Cables and hoses cross the back of our coating machine along two frame rails, and need something to be tied to. Each rail is 38.1 mm square steel tube, 491 mm long between its posts, and gets one support on its rear face.

Measure from the rail's middle. Ties must be possible anywhere up to 177 mm to either side. Bundles lie on all four sides of the support: Ø18 mm behind it, Ø14 above, Ø7 below, and Ø8 between it and the rail, where a tie must still be threaded round by hand. Nothing may chafe a hose.

As a worst case, let one support carry all the machine's wiring, about 4.5 kg or 45 N, at its middle. The place is dry and indoors, and the support stays on the frame for good. We need 40 a year, without special tools.

Ties on all four sides call for a bar that stands clear of the rail. A Ø8 mm rod in S235, bent twice into a flat bow, does this in one piece, and its round section has no edge to chafe a hose.

The legs are 380 mm apart. With bends of 12 mm radius on the centre line, 356 mm stays straight, which covers the 177 mm asked for on each side. The rod's middle stands 24 mm from the rail, so the gap between rod and rail is 20 mm: room for the Ø8 bundle, and 12 mm more to feed a tie through.

With 45 N in the middle and the ends taken as hinged, the moment is 45 × 380 / 4 = 4,300 N mm, or 85 MPa. A Ø5 rod would see about 350 MPa and stay bent. The leg ends are welded straight onto the rail's face, and the bow is powder coated with the frame.

The part in build123d (millimetres):

```python
"""Lacing bow. x runs along the rail from its middle; z = 0 is the rail's rear face, and z points rearward, away from it."""

from build123d import *

BOW_D, BOW_SPAN, BOW_H, BOW_BEND = 8, 380, 24, 12  # bars that the cables are tied to
CUT = Mode.SUBTRACT


def bent_rod(d, radius, points, bore=0):
    with BuildLine(mode=Mode.PRIVATE) as path:
        FilletPolyline(*points, radius=radius)
    with BuildSketch(Plane(points[0], z_dir=Vector(points[1]) - Vector(points[0]))) as section:
        Circle(d / 2)
        if bore:
            Circle(bore / 2, mode=CUT)
    sweep(section.sketch, path.wire())


def bow(span, height, d, radius):
    bent_rod(d, radius, [(-span / 2, 0, 0), (-span / 2, 0, height), (span / 2, 0, height), (span / 2, 0, 0)])


with BuildPart() as piece:
    bow(BOW_SPAN, BOW_H, BOW_D, BOW_BEND)

result = piece.part
```
